A robot's upper arm is a tube, and this piece fixes its lower end to the shoulder. Datum: the joint face, z toward the tube.

- Shoulder: a 222 mm bore, 21 mm deep; twelve M10 threads on a 238 mm circle, the first at 15°; an 8 mm dowel on the same circle at 0°.
- Tube: aluminium, 194 mm outside, bore turned to 175 mm; its end at z 34 is bevelled by 30° from 1 mm outside the bore. The joint is permanent.
- Moment: 4,000 N m at worst; a swing of 3,000 N m, 7.2 million times.
- A cable harness passes inside a 100 mm circle.
- A rubber cover, 286 mm across and 46 mm high, must hide the flange and its screws.
- 150 a year.

Fatigue where flange meets tube decides the shape. A fillet weld on a flat flange would sit in the sharpest corner, so I put a butt weld on a neck, away from the flange. The neck tapers from 202 to 194 mm. Behind the weld, a 12 mm long hub of 174.9 mm centres the tube and backs the root.

At the weld the swing gives 3,000 N m / 242 cm³ = 12.4 MPa. Such a weld bears about 16 MPa for 7.2 million cycles.

The piece is turned from thick 6061-T6 tube. Its face, pilot and dowel hole are finished after welding, which removes the distortion.

The flange is 260 mm across and 20 mm thick. The worst screw takes 4 × 4,000 / (12 × 0.238) = 5.6 kN. Counterbores 10.5 mm deep keep the heads under the cover and leave 9.5 mm beneath them.

CAD program (FreeCAD, mm):

```python
"""Upper arm flange."""

import math
import FreeCAD as App
import Part
from FreeCAD import Vector

CLEAR = {10: 11}
COUNTERBORE = {10: 19}
MILLED_PLAY = 0.16
LEAD_IN = 0.6
LINK_PILOT = 8
NECK_L, NECK_TAPER, LINK_HUB, WELD_BEVEL, WELD_LAND = 14, 4, 12, 30, 1  # under the flare

# Upper arm
d, wall, fit = 194, 10, 179
flange_d, t = 260, 20
spigot_d = 222
bolt_d, pcd, count, first = 10, 238, 12, 15  # thread, pitch circle, number, first angle
dowel = 8


def polar(r, angle):
    return r * math.cos(math.radians(angle)), r * math.sin(math.radians(angle))


def chamfered(points):
    """Corners (r, z, chamfer) of a section, as plain points."""
    out = []
    for k, point in enumerate(points):
        here = Vector(point[0], 0, point[1])
        if len(point) > 2:
            for j in (k - 1, (k + 1) % len(points)):
                beside = Vector(points[j][0], 0, points[j][1])
                out.append(here + (beside - here).normalize() * point[2])
        else:
            out.append(here)
    return out


def spin(points):
    """Revolves a half section about z."""
    corners = chamfered(points)
    face = Part.Face(Part.makePolygon(corners + corners[:1]))
    return face.revolve(Vector(0, 0, 0), Vector(0, 0, 1), 360)


link_bore = fit - 18
weld_seat = d - 2 * wall + 1  # the tube's bore at the weld, turned true

# The radius at which the groove's flanks begin, and how far each falls back.
root = weld_seat / 2 + WELD_LAND
back = round((d / 2 - root) * math.tan(math.radians(WELD_BEVEL)), 1)

pilot, hub = (spigot_d - MILLED_PLAY) / 2, (weld_seat - 0.1) / 2
seam = t + NECK_L
flange = spin([
    (link_bore / 2, -LINK_PILOT, 1), (pilot, -LINK_PILOT, LEAD_IN), (pilot, 0),
    (flange_d / 2, 0, 1.5), (flange_d / 2, t, 1),
    (d / 2 + NECK_TAPER, t), (d / 2, seam - back), (root, seam), (hub, seam),
    (hub, seam + LINK_HUB, 1), (link_bore / 2, seam + LINK_HUB, 1)])

# screw holes
link_screws_sunk = bolt_d + 0.5
holes = []
for k in range(count):
    x, y = polar(pcd / 2, first + 360 * k / count)
    holes.append(Part.makeCylinder(CLEAR[bolt_d] / 2, t + 2, Vector(x, y, -1)))
    holes.append(Part.makeCylinder(COUNTERBORE[bolt_d] / 2, link_screws_sunk + 1, Vector(x, y, t - link_screws_sunk)))

# dowel hole
holes.append(Part.makeCylinder((dowel + 0.05) / 2, t + 2, Vector(pcd / 2, 0, -1)))

for hole in holes:
    flange = flange.cut(hole)

result = flange
Part.show(result)
```
